We need a soft foot for the landing leg of a 3.3 kg drone, to protect laboratory floors and the end of the leg.

The leg is a plain aluminium tube, 10 mm in diameter, that leans 9.5° from vertical. It ends 6 mm short of the ground, measured along its axis. The foot has to stay on in flight and come off by hand when it is worn. In a hard landing it takes 47 N upward and 25 N sideways, on smooth floors or on dry ground outdoors. It must stand weather and sun. Quantity: 400 a year.

Pressed EPDM rubber withstands sun and weather, and at 400 a year one simple mould is justified. The mould parts at the widest line of the flare, and a core forms the bore.

The foot grips by stretch alone: its bore is 9.7 mm on a 10 mm tube, for almost 14 mm of length, under a sleeve 13.5 mm across. A chamfer at the mouth helps the tube in, and two shallow dimples mark the sleeve's sides.

The base is cut at 9.5° to the bore, so it lies flat although the leg leans. It flares to 20.5 mm. A cup, 12 mm wide and 1.5 mm deep, puts the contact on an outer ring, which sixteen small grooves cut through from the cup to the outer edge. About 93 mm² remains on the floor, so 47 N presses with 0.5 MPa, which is gentle for floor and rubber. On the axis the tube's end stays 6 mm above the floor.

The grooves are 5.5 mm long, so that they open into the cup over their full depth and let air in. Grooves of 3 mm would stop 1.25 mm short of the cup, and an unbroken lip would seal it on a smooth floor: squeezed in a landing, the cup could hold each foot down with up to 11 N at take-off, which may tip the drone or pull the foot off.

The part in CadQuery (millimetres):

```python
"""Foot."""

import math
import cadquery as cq

ARM_Z = 257
LEAD_IN = 0.5
LEG_D = 10
LEG_L = 242
LEG_SPLAY = 9.5
LEG_TOP = 12.5
SLEEVE_D, SLEEVE_H, FOOT_GRIP = 13.5, 20, 0.3
FOOT_D, FOOT_EDGE, FOOT_RIM, FOOT_FLARE, FOOT_CUP = 20.5, 1, 3.5, 10, (12, 1.5)
DIMPLE_D, DIMPLE_Z, DIMPLE_DEEP = 4.5, 13, 0.5
TREADS, TREAD = 16, (5.5, 1.2, 0.8)  # grooves: length, width, depth; they open into the cup, so that it can't hold by suction
LEG_REACH = ARM_Z / math.cos(math.radians(LEG_SPLAY))  # along the leg, from the arm axis to the ground
EDGE = 0.3

flare = [(0, FOOT_CUP[1]), (FOOT_CUP[0] / 2 - FOOT_CUP[1], FOOT_CUP[1]), (FOOT_CUP[0] / 2, 0), (FOOT_D / 2 - FOOT_EDGE, 0),
         (FOOT_D / 2, FOOT_EDGE), (FOOT_D / 2 - EDGE, FOOT_RIM), (LEG_D / 2 - EDGE, FOOT_FLARE), (0, FOOT_FLARE)]
treads = (
    cq.Workplane("XY")
    .polarArray((FOOT_D - TREAD[0]) / 2, 0, 360, TREADS)
    .rect(*TREAD[:2])
    .extrude(TREAD[2])
)
# the sole lies on the ground, in the foot's frame, whose z runs up the leg
sole = (
    cq.Workplane("XZ")
    .polyline(flare)
    .close()
    .revolve(360, (0, 0), (0, 1))
    .cut(treads)
    .rotate((0, 0, 0), (0, 1, 0), LEG_SPLAY)
)

sleeve = cq.Workplane("XY", origin=(0, 0, FOOT_RIM)).circle(SLEEVE_D / 2).extrude(SLEEVE_H - FOOT_RIM)
part = (
    sole.union(sleeve)
    .faces(">Z")
    .workplane(origin=(0, 0, 0))
    .hole(LEG_D - FOOT_GRIP, SLEEVE_H - (LEG_REACH - LEG_TOP - LEG_L))
    .faces(">Z")
    .edges(cq.selectors.RadiusNthSelector(0))
    .chamfer(LEAD_IN)
)

for s in (1, -1):
    dimple = (
        cq.Workplane("XZ")
        .workplane(offset=s * (SLEEVE_D / 2 - DIMPLE_DEEP))
        .center(0, DIMPLE_Z)
        .circle(DIMPLE_D / 2)
        .extrude(s * SLEEVE_D / 2)
    )
    part = part.cut(dimple)

result = part
```
